This post stands between the base plate and the top deck of a knee test rig and carries the guide rail that steadies one end of the hip axle. Heights count from the base plate. The deck's underside is at 1,697.3 mm; plate and deck each hold the post by two M12 screws, 45 mm apart in line with the rail's facing direction. The rail is 20 mm wide, runs from 27 to 1,267 mm on the centreline of the front face, and has a screw every 60 mm. Brackets hold the foot by M8 screws at 27 mm, on both flanks, 67.5 mm behind the rail's face. An emergency stop box sits on one flank at 1,157 mm, on two M4 screws set diagonally, 45 mm apart both across and up, and sensor leads run up the post. It bears at most 590 N downward. Two are needed a year.

Rail, brackets, stop box and leads all want fixing places along the height, and slotted profile offers them without drilling. I take the 90 x 45 mm section in 6063-T6 and turn a narrow face to the rail, so that the single slot there lies on the rail's centreline. The 90 mm depth then resists pushes along the hip axle.

Its two core bores are 45 mm apart, which is the spacing of the M12 screws at both ends; they are tapped 27 mm deep. The length, 1,697.3 mm, is sawn square, because the deck sits directly on it. The two slots on each flank, also 45 mm apart, take the nuts for brackets and stop box. The leads run up inside the slots too. Four spare 4 mm holes are drilled into one flank.

The model, in build123d:

```python
"""Near upright."""

from functools import cache
from build123d import *

Y = Vector(0, 1, 0)
Z = Vector(0, 0, 1)


def corners(a, b):
    return [(i * a, j * b) for j in (-1, 1) for i in (-1, 1)]


def pair(a, b=0):
    return [(-a, b), (a, b)]


def on_z(pattern, z):
    return [(x, y, z) for x, y in pattern]


PITCH = {3: 0.5, 4: 0.7, 5: 0.8, 6: 1, 8: 1.25, 10: 1.5, 12: 1.75, 20: 2.5}
LEAD_IN = 0.5
CELL, SLOT, LIP, SLOT_DEEP, CORE = 45, 10, 6, 13, 10.2
BASE_Z = 90  # under the base members
BASE_TOP = BASE_Z + 2 * CELL
CORES = (-CELL / 2, CELL / 2)
PLATE_T = 12.7
PLATE_TOP = BASE_TOP + PLATE_T
UPRIGHT_HOLES = [(38.5, 1100), (6.5, 970), (38.5, 930), (6.5, 910)]  # spare holes in one flank: from its middle toward the rail, and height above the floor, from which DECK_Z counts too
DECK_Z = 1890


def toward(point, into):
    """The place of a screw or tool at a point, with its -z along the given way."""
    return Location(Plane(origin=point, z_dir=-Vector(into)))


def lathe_body(outline):
    with BuildSketch(Plane.XZ) as half:
        Polygon(*outline, align=None)
    return Solid.revolve(half.sketch.face(), 360, Axis.Z)


def hole(points, into, d, depth, kind="drill", through=False, head=None):
    """Holes of one kind: drill, bore, ream, seat, tap, fine (tapped 1 mm) or port (tapped in a profile's own bore).
    head: the (diameter, depth) of a counterbore; with depth 0, of a countersink."""
    r, over = d / 2, 1 if through else 0
    if head and head[1]:
        outline = [(head[0] / 2, 0), (head[0] / 2, -head[1]), (r, -head[1])]
    elif head:
        outline = [(head[0] / 2, 0), (r, r - head[0] / 2)]
    elif kind in ("ream", "seat"):
        outline = [(r + LEAD_IN, 0), (r, -LEAD_IN)]
    else:
        outline = [(r, 0)]
    outline.append((r, -depth - over))
    if kind in ("tap", "ream") and not through:
        r, depth = ((d - PITCH[d]) / 2, depth + 2 * PITCH[d]) if kind == "tap" else (r - 0.08, depth + 1)
        outline += [(r, outline[-1][1]), (r, -depth)]
    point = 0 if through or kind in ("seat", "bore", "port") else 0.6 * r
    cutter = lathe_body([(0, 0), *outline, (0, -depth - over - point)])
    with Locations(*[toward(p, into) for p in points]):
        add(cutter, mode=Mode.SUBTRACT)


def t_slot(width=SLOT, lip=LIP, deep=SLOT_DEEP):
    """A slot that opens at y = 0 and reaches toward -y."""
    side = [(width / 2, 1), (width / 2, -lip), (width, -lip), (width, 3 - deep), (width - 3, -deep)]
    with BuildSketch() as s:
        Polygon(*side[::-1], *[(-x, y) for x, y in side], align=None)
    return s.sketch


@cache
def profile_section(cells):
    """45 x 45, or 90 along x by 45."""
    cores = CORES if cells == 2 else (0,)
    slot = t_slot()
    with BuildSketch() as s:
        RectangleRounded(cells * CELL, CELL, 3)
        with Locations(*[Pos(c, 0) * Rot(0, 0, a) * Pos(0, CELL / 2) for c in cores for a in (0, 180)], *[Rot(0, 0, a) * Pos(0, cells * CELL / 2) for a in (90, 270)]):
            add(slot, mode=Mode.SUBTRACT)
        with Locations(*[(c, 0) for c in cores]):
            Circle(CORE / 2, mode=Mode.SUBTRACT)
        with Locations(*corners(cells * CELL / 2 - 6.25, CELL / 2 - 6.25)):
            RectangleRounded(8.5, 8.5, 1, mode=Mode.SUBTRACT)
        if cells == 2:
            side = [(10.5, -20.5), (10.5, -11), (14, -7.5), (14, 7.5), (10.5, 11), (10.5, 20.5)]
            Polygon(*side, *[(-x, y) for x, y in side[::-1]], align=None, mode=Mode.SUBTRACT)
    return s.sketch


def profile(cells, length):
    extrude(profile_section(cells), length)


def tap_ends(points, length, m=12, depth=27):
    """Threads in the profile's own core bores."""
    hole(on_z(points, 0), Z, m, depth, "port")
    hole(on_z(points, length), -Z, m, depth, "port")


with BuildPart() as p:
    profile(2, DECK_Z - PLATE_TOP)
    tap_ends(pair(CELL / 2), DECK_Z - PLATE_TOP)
    hole([(x, -CELL / 2, z - PLATE_TOP) for x, z in UPRIGHT_HOLES], Y, 4, 2, through=True)

result = p.part
```
